The camera head of a tunnel robot turns round a fixed upright spindle on two 6906 bearings (30 × 47 × 9). A nut at the spindle's end clamps both inner rings. This part keeps them apart.
- Spindle: 29.99 in diameter.
- The outer rings sit against housing shoulders 27.0 apart, and the inner rings must stand at the same distance.
- Inner ring faces reach out to 35.4 in diameter; beyond that are seals and balls.
- Clamping force: taken as 5 kN.
- The bearings must not be loaded by the clamping.
- Greased and sealed in; one per head, 120 heads a year.

If the rings were clamped without a spacer, the nut's force would go through the balls. A plain sleeve carries it from ring to ring instead.

Its length is the size that matters: 27.0, the same as between the housing's shoulders. Shorter or longer, it would push the bearings against their seats or leave play. So the sleeve is turned from bar and its ends are faced parallel to length.

The bore of 30.2 slides over the spindle. The outside of 35 stays within the inner rings' faces and touches neither seals nor outer rings. After 0.3 mm chamfers the end faces keep about 184 mm², so 5 kN presses with 27 MPa. Stainless 303 takes that without being crushed, turns cleanly and cannot rust into the grease.

CAD program (FreeCAD, mm):

```python
"""Pan spacer."""

import FreeCAD as App
import Part
from FreeCAD import Vector

FLANGE_Z = 123
CASE_Z = (-53, 65)
GASKET_T = 1
CAP_Z = CASE_Z[1] + GASKET_T
CAP_H = FLANGE_Z - 2 - CAP_Z

PAN_LOW, PAN_HIGH = CAP_Z + 2, CAP_Z + CAP_H - 17  # undersides of the two 6906 bearings
outside = 35
bore = 30.2
length = PAN_HIGH - PAN_LOW - 9
edge = 0.3

ring = Part.makeCylinder(outside / 2, length)
ring = ring.cut(Part.makeCylinder(bore / 2, length + 2, Vector(0, 0, -1)))
rims = [e for e in ring.Edges if isinstance(e.Curve, Part.Circle)]
ring = ring.makeChamfer(edge, rims)

result = ring
Part.show(result)
```
